A microscope's two coarse focus knobs must turn as one. This part carries the right knob's torque through the stand to a brass arm on the left. Distances are in mm from the middle, plus to the right.

- Arm: bore 6.80, from -78.5 to -75.5, joined for good. A gear turns at -78.6.
- Around it runs a separate hollow shaft, bore 6.80 from -75.3 to -69.3, then 6.50 up to +71.8. It should guide the part at the left.
- Knob hub: bore 6.20, from 72.3 to 80, with a radial M4 set screw at 76. It must come off for service.
- Through the middle runs the 2.98 fine shaft, in two brass bushes 4.57 across, at -78.5 to -73.5 and 81 to 86.

Normal torque is 0.25 N m; a forced knob gives 2 N m. The drive is greased and indoors. Yearly need: 3,000.

Torque has to pass between two rotating shafts, so the part is a thin tube, 164.5 mm long. It is mild steel because the brass arm is soldered on, and mild steel takes solder readily. It is sawn from tube and ground.

The left end is 6.76 mm over 8 mm. That one diameter gives the arm its solder gap and runs in the outer shaft with 0.04 mm of play. The rest is 6.17 mm, which clears the 6.5 mm bore and fits the hub. The 3.4 mm bore clears the fine shaft, and both ends are reamed to 4.6 mm for the bushes.

A flat from 73 to 79 mm, 2.7 mm from the axis, takes the set screw. It ends short of the bush's hole, which would thin the same wall. The flat is the weakest section: counting only a ring of 2.7 mm radius, 2,000 × 2.7 / 70 = 77 MPa of shear.

The model, in OpenSCAD:

```openscad
// Coarse tube.

$fn = 96;
eps = 0.01;

ARM_X = 75.5;
ARM_T = 3;
TUBE_ENDS = [ARM_X + ARM_T, 86];
COARSE_D = 6.17;
COARSE_BORE = 3.4;
COARSE_JOURNAL = [6.76, 8];  // diameter, length

COARSE_HOLE = [4.6, 5.5];    // diameter, depth
COARSE_FLAT = [2.7, 73, 79]; // for the set screw of the knob hub

// A reamed hole up from the origin, with the drilled hole that runs on under it.
module piloted(d, depth, further) {
    translate([0, 0, -eps]) {
        cylinder(d = d, h = depth + eps);
        cylinder(d = d - 0.2, h = depth + further + eps);
    }
}

module coarse_rounds() {
    translate([0, 0, -TUBE_ENDS[0]])
        cylinder(d = COARSE_JOURNAL[0], h = COARSE_JOURNAL[1]);
    translate([0, 0, COARSE_JOURNAL[1] - TUBE_ENDS[0] - eps])
        cylinder(d = COARSE_D, h = TUBE_ENDS[0] + TUBE_ENDS[1] - COARSE_JOURNAL[1] + eps);
}

difference() {
    coarse_rounds();

    translate([0, 0, -TUBE_ENDS[0] - 1])
        cylinder(d = COARSE_BORE, h = TUBE_ENDS[0] + TUBE_ENDS[1] + 2);

    translate([COARSE_FLAT[0], -6, COARSE_FLAT[1]])
        cube([6 - COARSE_FLAT[0], 12, COARSE_FLAT[2] - COARSE_FLAT[1]]);

    translate([0, 0, -TUBE_ENDS[0]])
        piloted(COARSE_HOLE[0], COARSE_HOLE[1], 0.8);
    translate([0, 0, TUBE_ENDS[1]])
        mirror([0, 0, 1])
            piloted(COARSE_HOLE[0], COARSE_HOLE[1], 0.8);
}
```
